A winch shaft turns at up to 100 rpm, and thin leads from its hollow end must be joined to a slip ring by an in-line plug of 7.5 x 7 x 3 mm. This part turns with the shaft and houses that plug and its coiled slack. Measured from the shaft's open end: the shaft is 8 mm across with a flat 3.5 mm from its axis over the last 3 mm, and a 14 mm retaining clip sits 3.6 mm back. A lid 24.4 mm across closes the part 5.5 mm beyond the shaft's end; it must be driven through two lugs, 3 mm wide and 1.6 high, opposite each other and 10.5 to 12 mm from the axis. A fixed bell of 26 mm bore surrounds everything. The space is dry, the torque only the slip ring's drag. 5,000 a year are wanted.

Hardly any load acts here; what counts is room for leads inside a 26 mm bell. The cup is 24.4 mm outside, which leaves 0.8 mm to the bell, and its 1.2 mm wall leaves a 22 mm bore. ASA is strong enough and moulds well at that wall.

The hub is only 3 mm deep, as long as the shaft's flat. Its bore has the same flat, with about 0.03 mm of play for glue, so the flat carries the torque and the glue stops the cup from sliding off. The floor begins at that depth and clears the clip by 0.6 mm.

Beside the hub a bed of 7.5 x 7 mm rises level with the shaft's end. The plug lies on it off centre, and the leads curl round in the space left.

Two notches in the rim, 3.2 mm wide and 1.9 deep, take the lid's lugs loosely, so the slip ring lifts off together with its lid. The mould parts at the rim, and its core forms bore and notches.

The part in CadQuery (millimetres):

```python
"""Plug cup. It turns with the shaft, and holds the plug between tether and slip ring with 35 mm of slack in each lead.
z runs along the shaft, whose open end lies at z = -44; the cup opens toward -z."""

import math
import cadquery as cq

DRAFT = 1.0
SHAFT_D = 8
SHAFT_FROM = -44
CUP_D, CUP_WALL, CUP_FLAT, CUP_FROM, CUP_TO, DOG_W, DOG_H = 24.4, 1.2, 3.5, -41, -49.5, 3, 1.6  # the cup on the shaft's hollow end, in which the tether is plugged to the slip ring
INLINE_PLUG, INLINE_AT = (7.5, 7, 3), (-6.1, 0)


def slope(degrees):
    return math.tan(math.radians(degrees))


def keyed(d, flat, z):
    """A round with one flat, that far from its axis toward x."""
    half = math.sqrt(d * d / 4 - flat * flat)
    return cq.Workplane("XY", origin=(0, 0, z)).moveTo(flat, half).threePointArc((-d / 2, 0), (flat, -half)).close()


r, floor = CUP_D / 2, CUP_FROM - CUP_WALL
cup = (
    cq.Workplane("XZ")
    .polyline([
        (0, CUP_FROM), (r - 0.15, CUP_FROM), (r, CUP_TO), (r - CUP_WALL, CUP_TO),
        (r - CUP_WALL - 0.13, floor), (5.4, floor), (5.3, SHAFT_FROM), (0, SHAFT_FROM),
    ])
    .close()
    .revolve(360, (0, 0, 0), (0, 1, 0))
)

# the plug's bed
length, width = INLINE_PLUG[:2]
narrowing = 2 * (floor - SHAFT_FROM) * slope(DRAFT)
bed = (
    cq.Workplane("XY", origin=(*INLINE_AT, floor))
    .rect(length, width)
    .workplane(offset=SHAFT_FROM - floor)
    .rect(length - narrowing, width - narrowing)
    .loft(ruled=True)
)

shaft = keyed(SHAFT_D + 0.06, CUP_FLAT + 0.03, CUP_FROM).extrude(SHAFT_FROM - CUP_FROM)
lead_in = cq.Solid.makeCone(
    (SHAFT_D + 0.7) / 2, (SHAFT_D + 0.7) / 2 - 0.3, 0.3, cq.Vector(0, 0, CUP_FROM), cq.Vector(0, 0, -1)
)
dog_notches = (
    cq.Workplane("XY", origin=(0, 0, CUP_TO))
    .pushPoints([(0, CUP_D / 2), (0, -CUP_D / 2)])
    .rect(DOG_W + 0.2, 4)
    .extrude(DOG_H + 0.3, taper=DRAFT)
)

result = cup.union(bed).cut(shaft).cut(cq.Workplane(obj=lead_in)).cut(dog_notches)
```
